- Closes the case of a small motor controller and shows its two lamps. Datum: one outer corner of the case's rim.
- Rim: 45.5 × 59.5 mm, flat. Corners on the side x = 0 have 3 mm radii, the others 1 mm.
- Cavity: x 2.5 to 43.5, y 2 to 54, its corners with 2.7 mm radii. Open notches in the walls hold leads that the lid must shut in.
- Threads: M2 at (3.5, 56.5) and (38, 56.5), 5.2 deep.
- Light pipes: 2.02 mm with crush ribs, at (17.4, 11.8) and (23.2, 11.8), to be held by the lid.
- An arm swings past 10 mm above the rim.
- Indoors, handled, no load. Opened for service.
- 120 a year.

With 10 mm to the swinging arm, the lid can be solid enough to stay flat under two screws at one end. It is milled from 6061 to the rim's outline, 4.5 mm thick, and anodised black. From 24 mm in, the top slopes down to 1.5 mm at the edge x = 0.

A lip 0.8 mm deep drops into the cavity with 0.1 mm free all round and places the lid before the screws go in. Inside the lip the underside is relieved another 0.5 mm, for the leads. The flat rim shuts the notches.

The M2 heads sit on counterbored seats over 1.5 mm of metal, the same height at both screws in spite of the slope; the one on the slope stands proud. The lamp holes are 2.0 mm, so the 2.02 mm pipes press in and come away with the lid.

The model, in build123d:

```python
"""Controller lid, the way up it lies on the case. The brief's datum, the rim's corner, is at (-30, 40.5, 22.5) here."""

import math
from build123d import *

CLEAR = {2: 2.4, 2.5: 2.9, 3: 3.4, 4: 4.5, 5: 5.5, 6: 6.6}
CBORE = {2: 4.2, 3: 6.2, 6: 11}
NECK_Y = 40.5
CASE_X = (-30, 15.5)
CASE_END = 100
CASE_TOP = 22.5
CASE_CORNER = 3
CAVITY, CAVITY_CORNER = (-27.5, 13.5, 42.5, 94.5), 2.7
LID_TOP, LID_CREASE, LID_DROP, LID_SEAT, LID_LIP = 27, -6, 3, 24, 0.8
LID_SCREWS = [(-26.5, 97), (8, 97)]
LAMPS = [(-12.6, 52.3), (-6.8, 52.3)]
LAMP_HOLE = 2


def rectangle(x0, x1, y0, y1, corner=0):
    with BuildSketch(mode=Mode.PRIVATE) as sketch:
        with Locations(((x0 + x1) / 2, (y0 + y1) / 2)):
            Rectangle(x1 - x0, y1 - y0)
        if corner:
            fillet(sketch.vertices(), corner)
    return sketch.sketch


def outline(*corners):
    """A polygon of (x, y) or (x, y, radius) corners."""
    with BuildSketch(mode=Mode.PRIVATE) as sketch:
        Polygon(*[c[:2] for c in corners], align=None)
        for x, y, radius in (c for c in corners if len(c) == 3):
            fillet(sketch.vertices().sort_by_distance((x, y, 0))[0], radius)
    return sketch.sketch


def prism(sketch, start, end, plane=Plane.XY):
    with BuildPart(mode=Mode.PRIVATE) as part:
        with BuildSketch(plane.offset(start)):
            add(sketch)
        extrude(amount=end - start)
    return part.part


def turned(*profile):
    """A solid of revolution about z from (diameter, z) corners."""
    with BuildPart(mode=Mode.PRIVATE) as part:
        with BuildSketch(Plane.XZ):
            Polygon(*[(d / 2, z) for d, z in profile], align=None)
        revolve(axis=Axis.Z)
    return part.part


def drilled(d, depth, mouth=0):
    """A hole down from z = 0 with a 140 degree point, and a 90 degree mouth of that diameter."""
    top = [(mouth, 0), (d, (d - mouth) / 2)] if mouth else [(d, 0)]
    return turned((0, 0), *top, (d, -depth), (0, -depth - d / 2 * math.tan(math.radians(20))))


def bored(size, seat, depth):
    return turned((0, 0), (CBORE[size], 0), (CBORE[size], -seat), (CLEAR[size], -seat), (CLEAR[size], -depth), (0, -depth))


def cut(tool, places):
    with Locations(*places):
        add(tool, mode=Mode.SUBTRACT)


def case_outline():
    (x0, x1), r = CASE_X, CASE_CORNER
    return outline((x0, NECK_Y, r), (x1, NECK_Y, 1), (x1, CASE_END, 1), (x0, CASE_END, r))


def lid_lip(inside=0):
    x0, x1, y0, y1 = CAVITY
    gap = 0.1 + inside
    return rectangle(x0 + gap, x1 - gap, y0 + gap, y1 - gap, CAVITY_CORNER + 0.5)


LID_ROOM = (1.5, CASE_TOP + 0.5)  # width of the lip, height of the ceiling

with BuildPart() as lid:
    add(prism(case_outline(), CASE_TOP, LID_TOP))
    add(prism(outline((CASE_X[0], LID_TOP - LID_DROP), (LID_CREASE, LID_TOP), (CASE_X[0], LID_TOP)), -CASE_END, 0, Plane.XZ), mode=Mode.SUBTRACT)
    add(prism(lid_lip(), CASE_TOP - LID_LIP, CASE_TOP))
    add(prism(lid_lip(LID_ROOM[0]), CASE_TOP - LID_LIP, LID_ROOM[1]), mode=Mode.SUBTRACT)
    with Locations((0, 0, LID_TOP)):
        cut(bored(2, LID_TOP - LID_SEAT, 6), LID_SCREWS)
        cut(drilled(LAMP_HOLE, 6), LAMPS)

result = lid.part
```
